The piston drives a gripper's wedge up and down by 7.96 mm in a 44 mm bore, at up to 8 bar: 1,216 N up, 1,110 N down. Take its lowest face as zero. At the bottom of travel it rests on the cylinder's floor; the roof is then 15.66 mm up. From 40 mm diameter outward a ring stands 1.7 mm above that floor. The piston must stop on floor and roof without shutting off the air at its rim.

A steel stem of 12.95 mm comes from above, its end face at 4.9 mm, with an M5 thread in its middle and a 2 mm pin hole 4.5 mm off centre, at 0°. No air may leak along that joint. A magnetic switch outside the bore, at 215°, must see the piston through a 4 × 3 mm magnet. Make 300 a year.

Floor to roof is 15.66 mm and the stroke 7.96, so the part that stops must be 7.7 mm high. I make that a 20 mm hub. The rim is lower, from 2.2 to 7.2 mm. It stops 0.5 mm above the floor's ring and 0.5 mm below the roof, so air always has room under and over it.

It is turned from 6061-T6 in two chuckings and anodised. The rim is 43.9 mm, with a groove for a 40 × 2 O-ring, squeezed by 15%. A 13 mm pilot, 2.8 deep, centres the stem, and a 13 × 1 O-ring inside it shuts the way along the screw. That screw is a countersunk M5, sunk 0.2 mm so that the hub lands flat; at 1,110 N it carries 78 MPa.

Three magnet pockets lie at radius 17, which leaves 1.25 mm to the seal groove. One is at 215°, and a pin hole clocks it to the stem.

The model, in FreeCAD:

```python
"""Piston."""

import math
import FreeCAD as App
import Part
from FreeCAD import Vector

EDGE = 0.3  # broken edges
BORE_D, STEM_D = 44, 13
HUB_T = 7.7
HUB_D = 20
RIM_LIFT, RIM_T, PISTON_PLAY = 2.2, 5, 0.1
PISTON_GROOVE_D, PISTON_GROOVE_W = 40.6, 2.5
PILOT_DEPTH = 2.8
PILOT_GROOVE_D, PILOT_GROOVE_W, PILOT_GROOVE_DOWN = 14.55, 1.3, 1.35  # its middle lies this far under the hub's top
STEM_THREAD_D = 5
PIN_R = 4.5
PIN_IN = 1.8
PIN_HOLE_D = 2.1
MAGNET_D, MAGNET_T, MAGNET_R, MAGNET_ANGLES = 4, 3, 17, (95, 215, 335)
SINK = 0.2  # countersunk heads lie this far under their face
SUNK_HEADS = {3: (6.72, 1.86, 2), 5: (11.2, 3.1, 3)}  # ISO 10642


def polar(radius, angle):
    return radius * math.cos(math.radians(angle)), radius * math.sin(math.radians(angle))


def ring_of(radius, angles, z=0):
    return [Vector(*polar(radius, a), z) for a in angles]


rim, top, middle = (BORE_D - PISTON_PLAY) / 2, RIM_LIFT + RIM_T, RIM_LIFT + RIM_T / 2
low, high = middle - PISTON_GROOVE_W / 2, middle + PISTON_GROOVE_W / 2
profile = [(0, 0), (HUB_D / 2, 0), (HUB_D / 2, RIM_LIFT), (rim - EDGE, RIM_LIFT), (rim, RIM_LIFT + EDGE), (rim, low), (PISTON_GROOVE_D / 2, low),
           (PISTON_GROOVE_D / 2, high), (rim, high), (rim, top - EDGE), (rim - EDGE, top), (HUB_D / 2, top), (HUB_D / 2, HUB_T),
           (STEM_D / 2 + EDGE, HUB_T), (STEM_D / 2, HUB_T - EDGE), (STEM_D / 2, HUB_T - PILOT_DEPTH), (0, HUB_T - PILOT_DEPTH)]
points = [Vector(x, 0, z) for x, z in profile]
piston = Part.Face(Part.makePolygon(points + points[:1])).revolve(Vector(0, 0, 0), Vector(0, 0, 1), 360)

head_r = SUNK_HEADS[STEM_THREAD_D][0] / 2 + SINK
piston = piston.cut(Part.makeCylinder((STEM_THREAD_D + 0.3) / 2, HUB_T))
piston = piston.cut(Part.makeCone(head_r, 0, head_r))  # 90 degrees
piston = piston.cut(Part.makeCylinder(PILOT_GROOVE_D / 2, PILOT_GROOVE_W, Vector(0, 0, HUB_T - PILOT_GROOVE_DOWN - PILOT_GROOVE_W / 2)))
piston = piston.cut(Part.makeCylinder(PIN_HOLE_D / 2, PIN_IN, Vector(PIN_R, 0, HUB_T - PILOT_DEPTH - PIN_IN)))
for place in ring_of(MAGNET_R, MAGNET_ANGLES, top - MAGNET_T - 0.1):
    piston = piston.cut(Part.makeCylinder(MAGNET_D / 2 + 0.05, MAGNET_T + 0.1, place))

result = piston
Part.show(result)
```
